A small gear case on a car's underside has a round opening on top that must be closed against spray and still give access to the gears. Heights are from the opening's rim: the drum is 44 mm outside and 39.6 mm inside, with a recess at its mouth 41.8 mm across and 2.5 mm deep for a 39 x 1.5 mm O-ring; three blind holes for 2.2 mm screws lie on a 24 mm radius, 120° apart. On the drum's axis stands a pinion whose 4 mm upper pivot runs from a shoulder at −8 mm to −3.5 mm and needs a bearing for up to 95 N sideways, and a wheel turns below −9 mm. The case gets hot, to about 150 °C, and 3,000 are needed a year.

One moulding in PPS with 40% glass stands the heat and makes lid, seal face and bearing together.

A spigot of 39.4 mm centres the lid in the drum's 39.6 mm bore. It leaves (41.8 − 39.4) / 2 = 1.2 mm for the 1.5 mm O-ring, a squeeze of 20%. The spigot must pass through the ring, so its nose tapers at 20° over 1 mm, with rounded edges. It is 4.5 mm long: 2.5 mm past the ring's recess, 1 mm of guidance in the bore and the taper. The wheel stays 4.5 mm clear.

The pivot's bearing is a post 7.5 mm long with a 4.15 mm hole. It holds 4 mm of the pivot and stops 0.5 mm above the shoulder. The hole is blind, so no water enters there.

The lid is 1.8 mm thick at its rim and 1.4 mm within, with three rounded lobes for the screws, which lie outside the seal.

The part in FreeCAD (millimetres):

```python
"""Cover."""

from math import hypot, radians, tan

import FreeCAD as App
import Part
from FreeCAD import Vector

PINION_L = 7
PIVOT_D = 4
PIVOT_HOLE = PIVOT_D + 0.15
SEAT_L = 6
DRAFT = 1
DRUM_D, DRUM_H = 44, 21
DRUM_BORE = 39.6
LOBE_CIRCLE, LOBE_D, LOBE_START, LOBE_BLEND = 24, 6, 40, 3
GLAND_DEPTH = 2.5
COVER_T, COVER_RECESS_D, COVER_RECESS = 1.8, 35, 0.4
SPIGOT_D, SPIGOT_H = DRUM_BORE - 0.2, GLAND_DEPTH + 2
LEAD_IN, LEAD_IN_ANGLE, LEAD_IN_R = 1, 20, 0.2  # lead-ins for the O-rings, after ISO 3601-2
FLARE = LEAD_IN * tan(radians(LEAD_IN_ANGLE))


def on_lobes(d, height, z=0):
    """Three upright cylinders, one at the centre of each lobe."""
    cylinder = Part.makeCylinder(d / 2, height, Vector(LOBE_CIRCLE, 0, z))
    return [
        cylinder.rotated(Vector(0, 0, 0), Vector(0, 0, 1), LOBE_START + i * 120)
        for i in range(3)
    ]


def lobed(height):
    """A plate with the drum's outline, with three lobes for the cover's screws."""
    lobes = on_lobes(LOBE_D, height)
    plate = Part.makeCylinder(DRUM_D / 2, height).fuse(lobes).removeSplitter()
    corners = [
        e
        for e in plate.Edges
        if isinstance(e.Curve, Part.Line)
        and abs(e.CenterOfMass.y) > 0.1
        and hypot(e.CenterOfMass.x, e.CenterOfMass.y) < DRUM_D / 2 + 0.01
    ]
    return plate.makeFillet(LOBE_BLEND, corners)


def post(d, height):
    """A drafted round post, d across at its lower end, hanging from the XY plane."""
    return Part.makeCone(
        d / 2 + height * tan(radians(DRAFT)), d / 2, height, Vector(0, 0, 0), Vector(0, 0, -1)
    )


boss_l = DRUM_H - PINION_L - SEAT_L - 0.5

# its rounded lead-in passes through the O-ring
r = SPIGOT_D / 2
nose = (r, LEAD_IN - SPIGOT_H), (r - FLARE, -SPIGOT_H)
profile = [(r - 1.3, 0), (r, 0), *nose, (r - 1.2, -SPIGOT_H), (r - 1.3, 0)]
spigot = Part.Face(Part.makePolygon([Vector(x, 0, z) for x, z in profile])).revolve(
    Vector(0, 0, 0), Vector(0, 0, 1), 360
)
spigot = spigot.makeFillet(
    LEAD_IN_R,
    [
        e
        for e in spigot.Edges
        if isinstance(e.Curve, Part.Circle)
        and e.CenterOfMass.z < -LEAD_IN
        and e.Curve.Radius > r - FLARE - 0.1
    ],
)

recess = Part.makeCylinder(COVER_RECESS_D / 2, COVER_RECESS, Vector(0, 0, COVER_T - COVER_RECESS))
bore = Part.makeCylinder(PIVOT_HOLE / 2, boss_l, Vector(0, 0, -boss_l))
screw_holes = on_lobes(2.4, COVER_T + 2, -1)

cover = lobed(COVER_T).cut(recess)
cover = cover.fuse(spigot)
cover = cover.fuse(post(PIVOT_HOLE + 2.6, boss_l))  # the pinion's upper bearing
cover = cover.cut(bore)
cover = cover.cut(screw_holes)

result = cover.removeSplitter()
Part.show(result)
```
